On a robot's carriage an upright plate stands across a horizontal block, and a powder doser hangs from the plate's front. This part braces that corner. One goes on each flank, and both flanks are flat and in line.

Measure y rearward from the upright plate's mid-plane and z up from the block's top.

- The block is 18.5 mm high, with M4 threads at y -30.25 and -12.25, z -9.25.
- The plate is 9.5 mm thick, with M4 threads at y 0, z 8 and 24.

Doser and powder weigh 1.5 kg and act 157 mm ahead of the plate, so they tip it forward with 2.3 N m, shared by both flanks. The carriage also starts and stops several thousand times a week. Two per machine makes 80 a year.

Both faces are flat and in line, so a flat plate does the job: 3 mm aluminium, laser cut and anodised. One shape fits both sides, because the plate and its holes are the same on both faces.

Each gusset takes 1.15 N m. The upper screws stand 16 mm apart, so they carry about 72 N each. The narrowest place is the 12 mm wide post just above the slope. There 72 N x 12 mm over 3.04 x 12² / 6 mm³ gives about 12 MPa, far below what the sheet bears even under constant starts.

The foot covers the block's full height and runs 7 mm past the front screw. From there the top edge slopes up to the post, so the metal lies between the two screw pairs and the square corner is filled. Four 4.5 mm holes let the parts be squared before tightening, and all corners are rounded by 2 mm.

The part in CadQuery (millimetres):

```python
"""Gusset. Drawn lying flat, from the upright plate's middle and the block's top: x here is the brief's y, y is its z, and z is the thickness."""

import cadquery as cq

CARRIAGE_Z = 246.5
CARRIAGE_TOP = 265
CARRIAGE_MID = (CARRIAGE_Z + CARRIAGE_TOP) / 2
MOUNT_Y = 364.5
MOUNT_T = 9.5
MOUNT_MID = MOUNT_Y + MOUNT_T / 2
GUSSET_T, GUSSET_LOW, GUSSET_HIGH = 3.04, (339, 357), (273, 289)
CLEAR = {2: 2.4, 2.5: 2.9, 3: 3.4, 4: 4.5, 5: 5.5}  # ISO 273 medium


def gusset_screws():
    return [(y, CARRIAGE_MID) for y in GUSSET_LOW] + [(MOUNT_MID, z) for z in GUSSET_HIGH]


front = GUSSET_LOW[0] - 7 - MOUNT_MID
low, top = CARRIAGE_Z - CARRIAGE_TOP, GUSSET_HIGH[1] + 6 - CARRIAGE_TOP
gusset = (
    cq.Workplane("XY")
    .polyline([(front, low), (6, low), (6, top), (-6, top), (-6, 12), (front, -1)])
    .close()
    .extrude(GUSSET_T)
    .edges("|Z")
    .fillet(2)
    .faces(">Z")
    .workplane(origin=(0, 0, 0))
    .pushPoints([(y - MOUNT_MID, z - CARRIAGE_TOP) for y, z in gusset_screws()])
    .hole(CLEAR[4])
)

result = gusset
```
